Three servo motors sit side by side inside a robot's elbow and are changed as one unit. This piece carries them. The datum is the axis of motor C; positions are across and up, in mm.

- Motors: C at (0, 0), A at (0, −122), B at (38.1, −61). Each is 60 mm square and weighs 1.7 kg, with a 50 mm spigot 3 mm high and four M5 screws on a 70 mm circle.
- B drives a belt to a pulley on C's axis and needs about ±1 mm of change in centre distance. Its screws go into a loose nut plate, 60 mm square and 4 mm thick, in front of this piece.
- A 50 mm bearing journal, pressed 6.5 mm deep, sits in front of C and must be coaxial with it.
- Housing: M6 threads at (±50, −103) and (±52, 4), 4 mm pins at (±40, 21).
- A plug block on the motors' side has M4 screws at (−52, −16) and (−52, −84).
- It enters through an opening 162 mm wide, narrowing to 64 mm below −132 and ending at −156. Above 16 it tapers to 108 mm at its top, at 51.
- 150 a year.

The motors' positions leave only about 1 mm between their bodies, so they need one common plate that is accurate in its bores. I mill it from 6061-T6: all bores, slots and threads from one side in one clamping, then it is turned over and faced to thickness.

The thickness is 10 mm. C's 3 mm spigot and the 6.5 mm journal share one through bore from opposite sides, which makes them coaxial and uses 9.5 mm.

B sits in slots that let it slide 2 mm either way across the plate. Its belt runs at an angle, so the centres change by 2 × 38.1/71.9 = 1.06 mm, as asked. Sliding sideways also keeps B clear of its neighbours above and below. A and C are screwed into M5 threads in the plate.

The outline is 148 mm wide with a 60 mm tongue round A. The tongue passes the narrow part of the opening with 2 mm to spare.

CAD program (build123d, mm):

```python
"""Motor plate. x runs forward, y across and z up; the motors sit on the rear face, x = 15, and C's axis lies at y = 0, z = 240. Motors A, B and C are those of axes 4, 5 and 6."""

import math
from collections import namedtuple
from build123d import *

Motor = namedtuple("Motor", "side corner spigot spigot_h screws key shaft_l length boss boss_h end_thread sockets", defaults=((8, 19), ((18, 50), (-18, 20))))  # sockets, power and feedback: across its side, back from its end
Screws = namedtuple("Screws", "count m circle")
Key = namedtuple("Key", "shaft z width length")  # DIN 6885 A, on the +x side of the shaft
Belt = namedtuple("Belt", "large small centres idler width teeth lead", defaults=(0,))  # x runs from the large pulley to the small; lead: to the first tooth
Hexagon = namedtuple("Hexagon", "flats start end")
Pocket = namedtuple("Pocket", "name at shape depth over lead", defaults=(0, 0))  # over: stock cleared above the mouth; lead: chamfer
Holes = namedtuple("Holes", "name at points kind d depth m sunk pitch spot", defaults=(0, 0, 0, 0))  # m: the screw; sunk: depth of its counterbore; spot: a wider one
PITCH = {3: 0.5, 4: 0.7, 5: 0.8, 6: 1, 8: 1.25, 10: 1.5, 12: 1.75, 16: 2, 18: 1.5}
CLEARANCE = {3: 3.4, 4: 4.5, 5: 5.5, 6: 6.6, 8: 9, 10: 11, 12: 13.5, 16: 17.5, 20: 22}
COUNTERBORE = {3: 6.5, 4: 8, 5: 10, 6: 11, 8: 15, 10: 18, 12: 20, 16: 30, 18: 25}


def facing(z, origin=(0, 0, 0), x=None):
    """The plane of a face that looks along z."""
    return Plane(origin, x or ((0, 1, 0) if abs(z[0]) == 1 else (1, 0, 0)), z)


def moved(at, x=0, y=0, z=0, turn=0):
    return Plane(at.location * Pos(x, y, z) * Rot(0, 0, turn))


def polar(radius, angle, x=0, y=0):
    return x + radius * math.cos(math.radians(angle)), y + radius * math.sin(math.radians(angle))


def bolt_circle(screws):
    return [polar(screws.circle / 2, (k + 0.5) * 360 / screws.count) for k in range(screws.count)]


def disc(d, x=0, y=0):
    """An outline is a belt laid anticlockwise round circles (x, y, radius); a negative radius is a hollow."""
    return [(x, y, d / 2)]


def hexagon(flats):
    return [(*polar(flats / math.sqrt(3), 60 * k), 0) for k in range(6)]


def rounded(corners):
    """The outline of a polygon whose corners (x, y, radius) run anticlockwise."""
    shape = []
    for before, (x, y, r), after in zip(corners[-1:] + corners[:-1], corners, corners[1:] + corners[:1]):
        a, b = (Vector(p[0] - x, p[1] - y).normalized() for p in (before, after))
        centre = Vector(x, y) + (a + b) * (r / abs(a.cross(b).Z))
        shape.append((centre.X, centre.Y, math.copysign(r, b.cross(a).Z)))
    return shape


def symmetric(half):
    return half + [(-x, y, r) for x, y, r in reversed(half) if x]


def tapped(name, at, points, m, depth, sunk=0, pitch=0):
    return Holes(name, at, points, "tapped", m, depth, m, sunk, pitch or PITCH[m])


def clearance(name, at, points, m, depth, sunk=0, spot=0):
    return Holes(name, at, points, "drilled", CLEARANCE[m], depth + 1, m, sunk, spot=spot)


def reamed(name, at, points, d, depth):
    return Holes(name, at, points, "reamed", d, depth)


Z = (0, 0, 1)
NX = (-1, 0, 0)
NY = (0, -1, 0)
TUBE_OFFSET = 240  # height of motor C's axis over the origin
GLUE_PLAY = 0.08  # off a shaft whose hub is bedded in retaining compound
PIN_D = 4
WRIST_MOTOR = Motor(60, 79, 50, 3, Screws(4, 5, 70), Key(14, -21, 5, 14), 30, 125, 14, 1, (5, 12))
PLATE_X, PLATE_T = 25, 10  # front face of the motor plate
LAY_Z = 118
BEND_BELT = Belt(64, 32, 71.9, None, 9, 97)  # axis 5
MOTOR_SLIDE = 2
BEND_DRIVE_ANGLE = -58
DRIVE_AT = {4: (0, LAY_Z), 5: polar(BEND_BELT.centres, BEND_DRIVE_ANGLE, 0, TUBE_OFFSET), 6: (0, TUBE_OFFSET)}  # y, z
PLATE_SHAPE = rounded(symmetric([(30, 86, 8), (30, 122, 11), (74, 122, 12), (74, 246, 20), (46, 278, 12)]))
PLATE_POINTS = [(50, 137), (52, 244), (-52, 244), (-50, 137)]
PLATE_DOWELS = [(40, 261), (-40, 261)]
PLATE_REAR = facing(NX, (PLATE_X - PLATE_T, 0, 0), NY)
DISTRIBUTOR_AT = (52, 190)
DISTRIBUTOR_POINTS = [(0, 34), (0, -34)]
DISTRIBUTOR = moved(PLATE_REAR, *DISTRIBUTOR_AT)
WRIST_MOTORS = {axis: moved(PLATE_REAR, -y, z) for axis, (y, z) in DRIVE_AT.items()}
PLATE_HOLES = clearance("plate screws", PLATE_REAR, PLATE_POINTS, 6, PLATE_T)
SLOTS = [(0, 0, WRIST_MOTOR.spigot + 0.1)] + [(x, y, CLEARANCE[WRIST_MOTOR.screws.m]) for x, y in bolt_circle(WRIST_MOTOR.screws)]
PLATE_CUTS = [
    *(Pocket("spigot bore H7", WRIST_MOTORS[axis], disc(WRIST_MOTOR.spigot), PLATE_T + 0.5, lead=0.5) for axis in (4, 6)),
    *(Pocket("slot for motor 5", WRIST_MOTORS[5], [(x + shift, y, d / 2) for shift in (-MOTOR_SLIDE, MOTOR_SLIDE)], PLATE_T + 0.5) for x, y, d in SLOTS),
    *(tapped("motor screws", WRIST_MOTORS[axis], bolt_circle(WRIST_MOTOR.screws), WRIST_MOTOR.screws.m, PLATE_T + 2) for axis in (4, 6)),
    PLATE_HOLES,
    reamed("dowels", PLATE_REAR, PLATE_DOWELS, PIN_D, PLATE_T + 1),
    tapped("distributor screws", DISTRIBUTOR, DISTRIBUTOR_POINTS, 4, PLATE_T + 2),
]


def outline(shape):
    """The face inside a belt that is laid round circles."""
    if len(shape) == 1:
        x, y, r = shape[0]
        return Face(Wire.make_circle(r, Plane((x, y, 0))))
    spans, edges = [], []
    for (x0, y0, r0), (x1, y1, r1) in zip(shape, shape[1:] + shape[:1]):
        lean = max(-1, min(1, round((r0 - r1) / math.hypot(x1 - x0, y1 - y0), 13)))
        normal = math.degrees(math.atan2(y1 - y0, x1 - x0) - math.acos(lean))
        spans.append((normal, polar(r0, normal, x0, y0), polar(r1, normal, x1, y1)))
    for (x, y, r), (arrive, _, start), (leave, end, onward) in zip(shape, spans[-1:] + spans[:-1], spans):
        if r and math.dist(start, end) > 1e-4:
            turn = (leave - arrive) % 360 if r > 0 else -((arrive - leave) % 360)
            edges.append(Edge.make_three_point_arc(start, polar(r, arrive + turn / 2, x, y), end))
        if math.dist(end, onward) > 1e-4:
            edges.append(Edge.make_line(end, onward))
    return Face(Wire(edges))


def prism(shape, at, height, mode=Mode.ADD, draft=0):
    extrude(at * outline(shape), height, taper=draft, mode=mode)


def spin(profile, at=Plane.XY, mode=Mode.ADD):
    """Revolves corners (diameter, z) about the z of a plane."""
    section = Face(Wire.make_polygon([at.from_local_coords((d / 2, 0, z)) for d, z in profile]))
    revolve(section, Axis(at.origin, at.z_dir), mode=mode)


def staircase(start, steps):
    levels = [start] + [z for _, z in steps]
    return [corner for (d, z), low in zip(steps, levels) for corner in ((d, low), (d, z))]


def pilot_drill(holes):
    """Diameter and full depth of the drill that makes or prepares a hole."""
    if holes.kind == "tapped":
        return round(holes.d - holes.pitch, 1), holes.depth + 2 * holes.pitch
    return (holes.d - 0.2, holes.depth + 1) if holes.kind == "reamed" else (holes.d, holes.depth)


def hole_cutters(holes, above=0.5):
    d, depth = pilot_drill(holes)
    steps = ([(holes.spot or COUNTERBORE[holes.m], -holes.sunk)] if holes.sunk else []) + [(holes.d, -holes.depth)] + [(d, -depth)] * (d < holes.d)
    with BuildPart(mode=Mode.PRIVATE) as hole:
        spin([(0, above), *staircase(above, steps), (0, -depth - d / 2 * math.tan(math.radians(20)))])
    return [holes.at.location * Pos(x, y) * hole.solid() for x, y in holes.points]


def machine(cuts):
    """Cuts pockets, seats, flats and holes out of the piece in hand."""
    for cut in cuts:
        if isinstance(cut, Holes):
            add(hole_cutters(cut), mode=Mode.SUBTRACT)
        elif isinstance(cut, Hexagon):
            waste = outline(disc(2 * cut.flats)) - outline(hexagon(cut.flats - GLUE_PLAY))
            extrude(Pos(0, 0, cut.start) * waste, cut.end - cut.start, dir=Z, mode=Mode.SUBTRACT)
        elif cut.lead:
            x, y, r = cut.shape[0]
            mouth = [(2 * (r + cut.lead), 0)] + [(2 * (r + cut.lead), cut.over)] * bool(cut.over)
            spin([(0, -cut.depth), (2 * r, -cut.depth), (2 * r, -cut.lead), *mouth, (0, cut.over)], moved(cut.at, x, y), Mode.SUBTRACT)
        else:
            prism(cut.shape, cut.at.offset(-cut.depth), cut.depth + cut.over, Mode.SUBTRACT)


with BuildPart() as plate:
    prism(PLATE_SHAPE, PLATE_REAR, -PLATE_T)
    machine(PLATE_CUTS)

result = plate.part
```
